- Closes the hole through which rollers are fed into a crossed roller bearing, and carries the raceway across it.
- Datum: the bearing's axis, with radii measured along the hole.
- The hole is 11 mm wide and runs radially through a ring from 42 to 55 mm radius. A gear is slid through inside it, out to 41.4 mm; another ring turns outside it, at 56 mm.
- Rollers of 7.5 × 7.3 mm lean 45° either way on a circle of 55.5 mm radius, centred on the hole.
- A 4 mm pin crosses the hole at 47 mm radius, parallel to the bearing's axis, and is the only thing that holds the plug.
- The worst roller pushes it inward with 760 N; rollers that lean the same way pass 15 mm apart.
- It must come out again, towards the axis, if the rollers have to be changed.
- One per bearing, 3,000 a year.

Rollers must cross this piece without feeling it, so it is of bearing steel, 100Cr6, turned, grooved and hardened, then ground in the ring it belongs to. A diameter of 10.995 mm leaves 0.005 play.

It is 12.5 mm long, from 42 to 54.5 mm radius. The ring's curved outside is at 54.7 mm at the edge of the hole, so the plug's end stays below it all round, and the inner end clears the gear by 0.6. The outer end has the 90° groove, relieved at its root.

The pin's hole crosses 5 mm from the inner end, with a 0.8 mm countersink to lead the pin in. The worst roller's 760 N is shared by two sections of the pin. Between that hole and the groove's relief 1 mm of steel remains.

A 3 mm hole in the inner end runs into the pin's hole. A mandrel holds the plug by it for grinding, and a hook draws the plug out.

The model, in CadQuery:

```python
"""Loading plug. Along X from the inner ring's bore; its outer end carries the raceway across the loading hole."""

import cadquery as cq

SMALL_EDGE = 0.3
HOLE_EDGE = 0.2  # chamfer on the mouths of holes
RACE_D = 111
ROLLER_D = 7.5
RELIEF_W, RELIEF_DEPTH = 1.6, 5.5
INNER_BORE = 84
PLUG_D, PLUG_L, PLUG_PLAY = 11, 12.5, 0.005  # closes the rollers' way in; matched to its ring, with the raceway ground flush across both
PLUG_PIN_EDGE = 0.8  # lead-in for the pin
PLUG_GRIP_D = 3  # runs into the pin's hole: a mandrel holds the plug by it, and a hook draws it
PIN_D = 4
PIN_R = 47
PLUG_PIN_X = PIN_R - INNER_BORE / 2


def race_section(z):
    """The rollers' square way at height z, with a relief at the root of each groove."""
    return (
        cq.Sketch()
        .push([(RACE_D / 2, z)])
        .rect(ROLLER_D, ROLLER_D, angle=45)
        .rect(2 * RELIEF_DEPTH, RELIEF_W)
        .reset()
    )


raceway = (
    cq.Workplane("XZ", origin=(-INNER_BORE / 2, 0, 0))
    .placeSketch(race_section(0))
    .revolve(360, (0, 0, 0), (0, 1, 0))
)

plug = (
    cq.Workplane("YZ")
    .circle((PLUG_D - PLUG_PLAY) / 2)
    .extrude(PLUG_L)
    .faces(">X")
    .edges()
    .chamfer(SMALL_EDGE)
    .cut(raceway)
    .copyWorkplane(cq.Workplane("YX", origin=(PLUG_PIN_X, 0, -PLUG_D / 2)))
    .cskHole(PIN_D, PIN_D + 2 * PLUG_PIN_EDGE, 90)
    .copyWorkplane(cq.Workplane("ZY"))
    .cskHole(PLUG_GRIP_D, PLUG_GRIP_D + 2 * HOLE_EDGE, 90, depth=PLUG_PIN_X)
)

result = plug
```
